A four-pole switch must lock its fuse covers unless it is OFF. One sliding part does this for all four.

Datum: handle axis; X right, Y up, Z off the mounting plate.
- In OFF a hub's ear, Z 54.6 to 62.4, holds the slider right with its corner at X 6.8, Y −14.5. The hub body's radius is 12.8. As the ear leaves, the slider moves 5 mm left, against a wall at X −16.5.
- A 6 mm spring with 5 mm bore, 15.5 long in OFF, pushes from X 17.5, Y −35, Z 61 with 6 N.
- Cover hooks, 4.2 wide, begin at X 19.5, 54.5, 89.5 and 124.5. Their slots lie at Y −42.6 to −45.6, Z 59.2 to 63; free in OFF, filled when locked.
- Openings in the pole walls: Y −38.6 to −42.4, Z 57.3 to 62.7; below that, to Y −45.9, only from Z 59.1.
- A lid's ribs reach down to Z 62.8. Over the spring there are none, and the lid lies at Z 65.5.
- Live parts nearby, 690 V.
- 20,000 a year.

The slider runs past live parts in four poles, so it must insulate. One moulding in PA6-GF30 V0 does that, and gives it teeth, spring peg and arm without assembly.

Its spine is a bar 150 mm long and 3.4 mm high. The bar itself is 3 mm thick, and a rib behind adds 2 mm. The rib stiffens it and rides on the ledge that each wall opening leaves.

Four teeth reach 3 mm below the spine, to Y −45.2. In OFF they stand 0.6 mm right of the hooks; 5 mm further left they fill the slots across the hooks' whole width. Their tips are bevelled where they enter.

An arm, 6 mm wide at its end, rises to the hub and stops at Y −13.1, 0.3 mm below its round body. Below it a peg of 3.2 × 3 mm, 8 mm long, holds the spring by its bore. The left end of the spine meets the box wall and sets the travel.

The model, in OpenSCAD:

```openscad
// Interlock slider. Its spring pushes a tooth into the hook of each cover; only in OFF does the hub's ear push it back
// Drawn in OFF, with X and Y from the handle axis. Z 0 is the back of the 3 mm bar, 59.5 off the mounting plate

$fn = 96;
eps = 0.01;

POLES = 4;
PITCH = 35;
THROW = 50;
HOOK_T = 4.4;
KICK = 22;  // degrees; with JAW_AT and THROW it sets the angle of the hub's ear in OFF
SHAFT_X = -19;
CASE_W = 37;
CASE_T = 1.5;
LEFT = -CASE_W - SHAFT_X;
RIGHT = -SHAFT_X;
JAW_AT = -37;
JAW_R = [9, 12.8, 16];
EAR_AT = JAW_AT - (THROW - KICK);
// cover interlock
SLIDER_T = 3;
SLIDER_Y = [38.8, 42.2, 45.2];
SLIDER_RIB = 2;
SLIDER_TRAVEL = 5;
SLIDER_SPRING_AT = [2, -35];

top = -SLIDER_Y[0];
spine = -SLIDER_Y[1];
low = -SLIDER_Y[2];
seat = SLIDER_SPRING_AT[0];
y = SLIDER_SPRING_AT[1];
nose = JAW_R[2] * cos(EAR_AT);
left = LEFT + CASE_T + SLIDER_TRAVEL;
teeth = [for (i = [0 : POLES - 1]) RIGHT + i * PITCH + HOOK_T + 0.9];
end = teeth[POLES - 1] + 9;

function xy(p) = [p[0], p[1]];
function unit(v) = v / norm(v);

// Points of an arc of radius r that rounds the corner p between a and b
function arc(a, p, b, r) =
    let (
        u = unit(a - p),
        v = unit(b - p),
        half = acos(u * v) / 2,
        centre = p + unit(u + v) * r / sin(half),
        from = p + u * r / tan(half) - centre,
        start = atan2(from[1], from[0]),
        sweep = sign(cross(p - a, b - p)) * (180 - 2 * half),
        steps = ceil($fn * abs(sweep) / 360)
    )
    [for (i = [0 : steps])
        centre + r * [cos(start + sweep * i / steps), sin(start + sweep * i / steps)]];

// A polygon of corners [x, y], or [x, y, radius] where they are round.
module outline(corners) {
    n = len(corners);
    polygon([
        for (i = [0 : n - 1])
            let (p = corners[i])
            each len(p) == 3
                ? arc(xy(corners[(i + n - 1) % n]), xy(p), xy(corners[(i + 1) % n]), p[2])
                : [p]
    ]);
}

module slider() {
    linear_extrude(SLIDER_T) {
        outline([
            [nose, -JAW_R[1] - 0.3],
            [nose, -20, 2],
            [left, top, 1],
            [left, spine, 1],
            [end, spine],
            [end, top, 1],
            [seat, top, 0.5],
            [seat, y - 1.6],
            [seat + 8, y - 1.6, 1],
            [seat + 8, y + 1.6, 1],
            [seat, y + 1.6],
            [seat, y + 3.6, 0.5],
            [nose + 6, y + 3.6, 2],
            [nose + 6, -JAW_R[1] - 0.3, 2]
        ]);
        for (x = teeth)
            outline([[x, spine], [x, low + 0.8], [x + 0.8, low], [x + 7, low], [x + 9, spine]]);
    }
    translate([left + 1, spine, -SLIDER_RIB])
        cube([end - left - 2, top - spine, SLIDER_RIB + eps]);
}

slider();
```
